Sixteen magnets of 2.1 g each are glued in two rows on a motor's rotor, with their crests 17.2 mm from the axis and their centres of mass at 15.4, and something has to keep them there at 6,000 rpm if the glue lets go. It may lean on two end discs of 17.25 mm radius, whose outer faces are 24 mm apart, must leave at least 0.4 mm to a stator bore of 18 mm radius, and mustn't short-circuit the field. The factory builds 60,000 rotors a year.

Only 0.8 mm lies between the magnets' crests and the stator, and 0.4 of it must stay free. That rules out a thick band.

The load is small. A row of eight magnets pulls with 0.0168 kg x 0.0154 m x (628/s)² = 102 N all round, which is 16 N of hoop tension. In a band 0.2 mm thick and about 11 wide that makes 7 MPa, and the band's own mass adds 1. So tension asks little of 0.2 mm. Bending asks more, because loose magnets bear on the band only at their crests, with 12.8 N each. In a ring with eight such loads that makes 0.066 x 12.8 N x 17.4 mm = 14.7 N mm at a crest, and on a section of 11 x 0.2² / 6 = 0.073 mm³ about 200 MPa, close to where soft 304 yields. If it does yield there, the band only beds itself on the crest, and its tension still holds the magnets. So 0.2 mm is enough, but the seam must keep away from the crests. The two rows are skewed by 7.5°, so a straight seam can't lie midway between two magnets in both. It goes 3.75° off the middle in each, where the bending is less than half as much.

Stainless 304 is practically non-magnetic, so the field passes through. I blank it from strip, roll it and laser-weld the seam, which avoids drawing a thin tube to size.

The inside radius is 17.3 mm. That leaves 0.1 for glue over the magnets and 0.05 over the discs. The outside comes to 17.5, with a 0.5 mm air gap. At 24 mm long it covers both discs, which close its ends.

CAD program (build123d, mm):

```python
"""Rotor sleeve."""

from build123d import *

SHEET = 0.5
SHEETS = 43
STACK = SHEET * SHEETS  # height of the stator's sheets; the rotor's middle lies at theirs
STACK_FRONT = -18
STACK_AT = STACK_FRONT - STACK
STACK_MIDDLE = STACK_AT + STACK / 2
PACK_SHEETS = 22
PACK = SHEET * PACK_SHEETS
CORE_FLAT = 14.2
MAGNET_T = 3
MAGNET_R = CORE_FLAT + MAGNET_T
DISC_T = 1
SLEEVE_T = 0.2
SLEEVE_R = MAGNET_R + 0.1
DISC_FRONT, DISC_REAR = STACK_MIDDLE + PACK + DISC_T, STACK_MIDDLE - PACK - DISC_T

with BuildPart() as sleeve:
    with BuildSketch():
        Circle(SLEEVE_R + SLEEVE_T)
        Circle(SLEEVE_R, mode=Mode.SUBTRACT)
    extrude(amount=DISC_FRONT - DISC_REAR)

result = sleeve.part
```
